Users of our toy quadcopter change its battery through the belly, by hand. The door also carries the camera. Datum: body centre, z = 0 at the shells' joint, nose to −y; mm.

The bay's opening is x ±13.5, y −24 to 29.2, with its edge at z −16.5 and its roof at −5.7. The hinge pin is 1.5 in diameter at y −27.6, z −14.7, in two lugs that leave x ±5 free. The door must open by 90° and stop there, against a face of the body at y −25.7 between the lugs. At the rear, the bay's wall has a ledge for a catch up to 10 wide, at y 28.4, z −15.3.

The cell's underside lies at z −15.6, from y −23.5 to 19.5; foam presses it down with 1.3 N. Its nose rests on a bridge of the body, which crosses the opening from y −24 to −20. It gets warm and needs air.

The camera, 7 g and 21 wide, lies against the door at z −21. It is screwed on at (0, −2) and (0, 12) with 1.4 x 5 screws from below, clamping at z −21.8.

The floor is at z −40. 200,000 a year.

Everything is moulded into one piece of ABS, springy enough for a catch: plate, knuckle, latch and camera mounts.

The plate is 0.9 mm thick and closes 0.1 mm below the bay's edge. Alone it would bend when a finger pulls its tail, so three keels run from the knuckle toward the latch, down to z −21. The camera lies against them, with two 3 mm bosses for its screws.

The latch is a U-spring, 10 mm wide and 1.4 mm thick, that rises almost to the bay's roof. The long U keeps the strain low. Its barb hooks 0.6 mm over the ledge, and should let go at about 4 N on the finger tab, to be tried on samples.

The knuckle turns freely on the pin in a 1.7 mm hole, and its heel meets the body at 90°. Two low ribs support the cell's rear, and six slots let air in.

A blade in the mould forms the inside of the U, and slides form the hinge hole.

The model, in build123d:

```python
"""Battery door."""

import math
from build123d import *

WALL = 0.9
DRAFT = 1
RIB = 0.9
PILOT = 1.1
BOSS = 3
SPIGOT = 0.8
CELL_Z = -15.6
BAY_HALF = 13.5
BAY_Y = (-24, 29.2)
HINGE_Y = -27.6
HINGE_Z = -14.7
HINGE_PIN = 1.5
KNUCKLE = 10
KNUCKLE_R, HEEL = 1.85, 2.7
DOOR_Z, KEEL_Z, KEEL_WIDE = (-17.5, -16.6), -21, (1.6, 1.1)  # the keels taper from the hinge to the latch
LATCH_WIDE = 10
LATCH_WALL = 1.4
LATCH_Y = (23.4, 28.1)
LATCH_TOP = -6.6
CATCH_Y, CATCH_Z, BARB = 28.4, -15.3, 0.6
CAMERA_MOUNTS, CAMERA_MOUNT_Z = [(0, -2), (0, 12)], KEEL_Z - SPIGOT


def panel(x0, x1, y0, y1, corner=0):
    with BuildSketch() as sketch:
        with Locations(((x0 + x1) / 2, (y0 + y1) / 2)):
            Rectangle(x1 - x0, y1 - y0)
        if corner:
            fillet(sketch.vertices(), corner)
    return sketch.sketch


def outline(plane, *points):
    with BuildSketch(plane) as sketch:
        with BuildLine():
            Polyline(*points, close=True)
        make_face()
    return sketch.sketch


def drafted(sketch, z0, z1, angle=DRAFT):
    """The sketch extruded from z0 up or down to z1, narrowing by the draft."""
    with BuildPart() as feature:
        extrude(sketch, abs(z1 - z0), dir=(0, 0, 1), taper=angle)
        if z1 < z0:
            mirror(about=Plane.XY, mode=Mode.REPLACE)
    return feature.part.moved(Location((0, 0, z0)))


def turned(points, *centres):
    """A half section of (radius, z) points revolved about an upright axis at each centre."""
    with BuildPart() as one:
        revolve(outline(Plane.XZ, *points), Axis.Z)
    return [one.part.moved(Location((*at, 0))) for at in centres or [(0, 0)]]


def lean(height, angle=DRAFT):
    return abs(height) * math.tan(math.radians(angle))


def posts(d, tip, root, *centres, angle=DRAFT):
    """Bosses or cored holes that are d across at the tip and widen by the draft to the root."""
    return turned([(0, tip), (d / 2, tip), (d / 2 + lean(root - tip, angle), root), (0, root)], *centres)


def holes(d, mouth, end, *centres, lead=0.2):
    """Straight holes with a lead-in at the mouth."""
    way = math.copysign(lead, end - mouth)
    return turned([(0, mouth), (d / 2 + lead, mouth), (d / 2, mouth + way), (d / 2, end), (0, end)], *centres)


def bay_plan(more=0.0):
    return panel(-BAY_HALF - more, BAY_HALF + more, BAY_Y[0] - more, BAY_Y[1] + more, 1 + more)


def hinge_bore(d, x0, x1):
    with BuildPart() as bore:
        with BuildSketch(Plane.YZ.offset(x0)):
            with Locations((HINGE_Y, HINGE_Z)):
                Circle(d / 2)
        extrude(amount=x1 - x0)
    return bore.part


def latch_section():
    """A U-spring: up from the door, over, and down past the barb to the finger tab."""
    y0, y1 = LATCH_Y
    low, t = DOOR_Z[0], LATCH_WALL
    with BuildSketch(Plane.YZ) as section:
        add(outline(Plane.XY, (y0, low), (y0 + 0.12, LATCH_TOP), (y1 - 0.12, LATCH_TOP), (y1 - 0.05, CATCH_Z + 5), (CATCH_Y + BARB, CATCH_Z + 0.6), (CATCH_Y + BARB, CATCH_Z + 0.1),
                    (y1, CATCH_Z + 0.1), (y1 - 0.05, low - 1.5), (y1 - t, low - 1.5), (y1 - t - 0.12, LATCH_TOP - t), (y0 + t + 0.12, LATCH_TOP - t), (y0 + t + 0.02, low)))
        fillet(section.vertices().group_by(Axis.Y)[-1], 2.1)
        fillet(section.vertices().filter_by(lambda corner: abs(corner.Y - LATCH_TOP + t) < 0.01), 0.7)
    return section.sketch


(low, high), (root, tip) = DOOR_Z, KEEL_WIDE
heel, back, top, tail = HINGE_Y - HEEL, HINGE_Y + KNUCKLE_R, HINGE_Z + KNUCKLE_R, LATCH_Y[0] + 0.5
with BuildPart() as knuckle:  # its heel meets the stop when the door is open
    with BuildSketch(Plane.YZ) as section:
        add(outline(Plane.XY, (heel - 0.08, low), (BAY_Y[0], low), (BAY_Y[0], high), (back, high), (back - 0.06, top), (heel, top)))
        fillet(section.vertices().group_by(Axis.Y)[-1].sort_by(Axis.X)[-1], KNUCKLE_R)
    extrude(amount=KNUCKLE, both=True)
    add(drafted(panel(-KNUCKLE / 2, KNUCKLE / 2, -40, 0), low, -10), mode=Mode.INTERSECT)
with BuildPart() as keel:  # three of them carry a finger's force from the latch to the knuckle, and the camera lies on them
    extrude(outline(Plane.YZ, (heel, low), (HINGE_Y + 1, KEEL_Z), (CAMERA_MOUNTS[1][1] + 3, KEEL_Z), (tail, low - 1.2), (tail, low)), root, both=True)
    add(drafted(outline(Plane.XY, (-root / 2, heel - 1), (root / 2, heel - 1), (tip / 2, 0), (tip / 2, tail + 1), (-tip / 2, tail + 1), (-tip / 2, 0)), low, KEEL_Z - 1), mode=Mode.INTERSECT)
with BuildPart() as rib:  # stiffens the door's tail on each side of the latch
    extrude(outline(Plane.YZ, (tail - 10, low), (tail - 3, low - 1.6), (tail + 1, low - 1.6), (BAY_Y[1] + 0.5, low)), tip / 2, both=True)
with BuildPart() as latch:
    extrude(latch_section(), LATCH_WIDE, both=True)
    add(drafted(panel(-LATCH_WIDE / 2, LATCH_WIDE / 2, 20, 35), low - 2, 0), mode=Mode.INTERSECT)
with BuildPart() as door:
    add(drafted(bay_plan(WALL), low, high, 0))
    add(drafted(panel(-LATCH_WIDE / 2 - 1, LATCH_WIDE / 2 + 1, tail, 35), low, high, 0), mode=Mode.SUBTRACT)
    add([knuckle.part, latch.part])
    with GridLocations((KNUCKLE - root) / 2 - 0.1, 1, 3, 1):
        add(keel.part)
    with GridLocations(LATCH_WIDE + 3.4, 1, 2, 1):
        add(rib.part)
    with GridLocations(21, 14, 2, 3):  # air for the cell
        add(drafted(panel(-1.8, 1.8, -5.8, 5.8, 1.7), low, high, 0), mode=Mode.SUBTRACT)
    with Locations((0, 9)), GridLocations(12, 1, 2, 1):  # the cell's rear end rests on these
        add(drafted(panel(-RIB / 2, RIB / 2, -5, 5), high, CELL_Z, 0))
    add(posts(BOSS, CAMERA_MOUNT_Z, low, *CAMERA_MOUNTS))
    add(holes(PILOT, CAMERA_MOUNT_Z, low + 0.2, *CAMERA_MOUNTS) + [hinge_bore(HINGE_PIN + 0.2, -KNUCKLE, KNUCKLE)], mode=Mode.SUBTRACT)

result = door.part
```
